A small humanoid robot for schools ends each arm in an elbow servo. This part is the forearm and hand in one. It grips the servo's case, looks like a hand, and lets pupils hook on a load.

- Load: 0.1 kg, hung anywhere out to the fingertips.
- Servo case: 40.5 mm long along the elbow axis, 20 mm thick, reaching 30 mm from the axis toward the hand.
- Case holes for 2 mm tapping screws, measured from the axis: 20.3 mm along and ±7 mm across, and one 27.3 mm along on the centre line, on the driven face; 27.5 mm along and ±7.5 mm across on the other.
- Discs of 20 mm diameter turn beside both faces. The nearer one is 1.9 mm off the case.
- The upper arm's fork swings 90° each way round the axis, reaching 11.3 mm along the forearm.
- The driven face points the same way on both arms, so the hands are mirrored; one shape for both is wanted.
- Pupils touch it constantly. 2,000 a year.

A load of 1 N asks little of the metal, so shape and handling lead. I fold one laser-cut blank of 1.52 mm 5052-H32 into a channel over the servo, with the back of the hand as its base.

The channel begins 12.5 mm from the elbow axis. Its sides nearly fill the 1.9 mm beside the case, so they must stay outside the 10 mm disc radius and the fork's 11.3 mm. Both sides have the holes for either servo face, which makes one hand fit both arms. In each side, the two holes nearest the back start only 2.1 and 2.6 mm from its inner face. They need two sheets plus the bend radius, 4.6 mm, or bending pulls them oval. So these four are left out of the blank, drilled 2.4 mm after bending and deburred on both faces.

Each side runs out into a thumb, 8.8 mm wide with a round end. The back splits into four fingers 7 mm wide, bent 40° at the knuckle and 35° nearer the tip. They point down when the arm is straight out, and their tips still slope 15° down when it hangs, so that a loop can slide off. In both positions a load is tied through the holes in the back. If one finger takes the whole load at its tip, the stress is at most 0.98 x 28 / (7.07 x 1.52² / 6) = 10 MPa. The fingertips are rounded to 2.5 mm for pupils' hands. That rounds only their outline: the laser leaves the sheet's edges square all round, and they can cut. So every edge of the blank is rounded to at least 0.3 mm, on both faces, in an edge-rounding machine before it is bent.

The back also has a pointed window and three 3.4 mm holes.

The part in CadQuery (millimetres):

```python
"""Hand. A channel over the elbow servo, with a thumb on each side and four fingers. Back on z = 0, x = 0 level with the axis."""

from math import radians, tan
import cadquery as cq

SHEET = 1.52  # 0.060 inch stock; the blank's edges, square here, are rounded to at least 0.3 before bending
BEND_R = 1.52
OUTER_R = SHEET + BEND_R
SCREW_HOLE = 2.4  # clearance for 2 mm screws
SLIP = 0.2  # a side, between a bracket and what it straddles: coat and bend tolerance; the screws spring the cheeks home
CASE_WIDE = 20
CASE_HIGH = 40.5
CASE_FACE = CASE_HIGH / 2
TAIL_PAIR = [(27.5, -7.5), (27.5, 7.5)]
HORN_PAIR = [(20.3, -7), (20.3, 7)]  # horn face, 14 across and 7 along
HORN_TAIL = [(27.3, 0)]
HORN_HOLES = HORN_PAIR + HORN_TAIL
CASE_HALF = CASE_FACE + SLIP + SHEET  # over a bracket that straddles the case
HAND_OUT, HAND_FROM, HAND_SIDE_TO = 12.3, 12.5, 49
THUMB_WIDE, THUMB_ROOT, THUMB_TIP, NOTCH_FOOT = 8.8, 43.3, 63, 6
KNUCKLE, FINGER_LONG, TIP_LONG = 70.5, 18, 10
KNUCKLE_ANGLE, TIP_ANGLE = 40, 35
FINGERS, FINGER_GAP, TIP_R = 4, 3.2, 2.5
PALM_WINDOW, PALM_WIDE, PALM_HOLES, PALM_PITCH = (38, 52, 59), 14, 64, 7
M3_HOLE = 3.4


def setback(angle):
    """From the outer corner of a bend to where its radius starts."""
    return OUTER_R * tan(radians(angle) / 2)


def toward(angle):
    """The base face, with x turned toward one of its edges."""
    return cq.Location((0, 0, 0), (0, 0, 1), angle)


def fold(face, reach, angle, *spans):
    """Bends the sheet up on a face at x = reach, over spans (y from, y to); gives the bend and the place of the face beyond it."""
    section = cq.Workplane("YZ", origin=(reach, 0, 0))
    for start, end in spans:
        section = section.moveTo(start, 0).rect(end - start, SHEET, centered=False)
    bend = section.revolve(angle, (0, OUTER_R), (-1, OUTER_R))
    beyond = (
        face
        * cq.Location((reach, 0, OUTER_R))
        * cq.Location((0, 0, 0), (0, 1, 0), -angle)
        * cq.Location((0, 0, -OUTER_R))
    )
    return bend.val().moved(face), beyond


half = CASE_HALF - OUTER_R
flat = HAND_OUT - OUTER_R
inner = flat + CASE_WIDE / 2
knuckle = KNUCKLE - setback(KNUCKLE_ANGLE)
finger = FINGER_LONG - setback(KNUCKLE_ANGLE) - setback(TIP_ANGLE)
pitch = (2 * half + FINGER_GAP) / FINGERS
thumb = THUMB_TIP - THUMB_WIDE / 2
start, shoulder, point = PALM_WINDOW

# palm
window = (
    cq.Workplane("XY")
    .polyline([
        (start, -PALM_WIDE / 2),
        (shoulder, -PALM_WIDE / 2),
        (point, 0),
        (shoulder, PALM_WIDE / 2),
        (start, PALM_WIDE / 2),
    ])
    .close()
    .extrude(SHEET)
    .edges("|Z")
    .fillet(1)
)
palm = (
    cq.Workplane("XY")
    .moveTo(HAND_FROM, -half)
    .rect(knuckle - HAND_FROM, 2 * half, centered=False)
    .pushPoints([(PALM_HOLES, k * PALM_PITCH) for k in (-1, 0, 1)])
    .circle(M3_HOLE / 2)
    .extrude(SHEET)
    .cut(window)
)

# side with its thumb, drawn flat and then set on its bend
rounded = [(inner, HAND_FROM), (inner - THUMB_WIDE, THUMB_ROOT), (flat - NOTCH_FOOT, HAND_SIDE_TO)]
first, second, third = [cq.selectors.NearestToPointSelector((x, y, SHEET / 2)) for x, y in rounded]
cheek = (
    cq.Workplane("XY")
    .moveTo(0, HAND_FROM)
    .lineTo(inner, HAND_FROM)
    .lineTo(inner, thumb)
    .threePointArc((inner - THUMB_WIDE / 2, THUMB_TIP), (inner - THUMB_WIDE, thumb))
    .lineTo(inner - THUMB_WIDE, THUMB_ROOT)
    .lineTo(flat - NOTCH_FOOT, HAND_SIDE_TO)
    .lineTo(0, HAND_SIDE_TO)
    .close()
    .pushPoints([(flat - out, along) for along, out in HORN_HOLES + TAIL_PAIR])  # those with out > 0 are drilled after bending
    .circle(SCREW_HOLE / 2)
    .extrude(SHEET)
    .edges(first + second + third)
    .fillet(0.8)
)
side_bend, side_face = fold(toward(-90), half, 90, (HAND_FROM, HAND_SIDE_TO))
side = cq.Workplane(obj=side_bend).union(cheek.val().moved(side_face))

# fingers
knuckle_bend, finger_face = fold(cq.Location(), knuckle, KNUCKLE_ANGLE, (-half, half))
gaps = (
    cq.Workplane("XY")
    .center(finger, 0)
    .rarray(pitch, pitch, 1, FINGERS - 1)
    .slot2D(2 * (finger - OUTER_R), FINGER_GAP)
    .extrude(SHEET)
)
fingers = (
    cq.Workplane("XY")
    .moveTo(0, -half)
    .rect(finger, 2 * half, centered=False)
    .extrude(SHEET)
    .cut(gaps)
)

# fingertips
strips = [(k * pitch - half, (k + 1) * pitch - half - FINGER_GAP) for k in range(FINGERS)]
tip_bends, tip_face = fold(finger_face, finger, TIP_ANGLE, *strips)
tip = TIP_LONG - setback(TIP_ANGLE)
tips = (
    cq.Workplane("XY")
    .center(tip / 2, 0)
    .rarray(pitch, pitch, 1, FINGERS)
    .rect(tip, pitch - FINGER_GAP)
    .extrude(SHEET)
    .edges("|Z and >X")
    .fillet(TIP_R)
)

result = (
    palm
    .union(side)
    .union(side.mirror("XZ"))
    .union(knuckle_bend)
    .union(fingers.val().moved(finger_face))
    .union(tip_bends)
    .union(tips.val().moved(tip_face))
)
```
